This is the plain bearing of a small race car, four to a car and 12,000 a year, for a steel axle of 3.175 mm that turns at up to 1,030 rpm (the front one, on its smaller wheels) without oil, outdoors. It lies under a wooden deck in a groove 3.8 mm wide and 0.6 mm deep, held by hot-melt glue laid right round it, with the axle's centre line 2.6 mm below the deck's underside. Measured from the car's middle, its inner end butts on a wall at 33.9 mm and the wheel's hub begins at 59.5 mm, where about 0.6 mm of end float is wanted. A leaning hand loads it with up to 20 N.

Nylon runs dry on steel, and at these loads it has plenty in hand. Spread over the bore, 20 N is 20 / (3.175 x 25) = 0.25 MPa, and the surface moves at only 0.17 m/s.

Tube of 6.35 mm rests on the groove's floor and fits between its edges, which puts the centre line at the right depth. Cut to 25 mm, it reaches from the wall to 58.9 mm and leaves the 0.6 mm of float. The hub then rubs on the sleeve's end, so no washer is needed.

The bore is reamed to 3.3 mm, since a tube's own bore is not true enough for a bearing. Its 0.125 mm of play leaves room for nylon that swells in damp air. Both mouths are countersunk by 0.3 mm to guide the axle in.

The part in FreeCAD (millimetres):

```python
"""Sleeve. It runs along z from its inner end at z = 0, which lies 33.9 mm from the car's middle."""

import FreeCAD as App
import Part
from FreeCAD import Vector

SLEEVE_D, SLEEVE_BORE, SLEEVE_L = 6.35, 3.3, 25  # 1/4 inch nylon tube, reamed
BORE_CHAMFER = 0.3

sleeve = Part.makeCylinder(SLEEVE_D / 2, SLEEVE_L)
sleeve = sleeve.cut(Part.makeCylinder(SLEEVE_BORE / 2, SLEEVE_L))
bore_edges = [e for e in sleeve.Edges
              if isinstance(e.Curve, Part.Circle) and abs(e.Curve.Radius - SLEEVE_BORE / 2) < 1e-6]
sleeve = sleeve.makeChamfer(BORE_CHAMFER, bore_edges)

result = sleeve
Part.show(result)
```
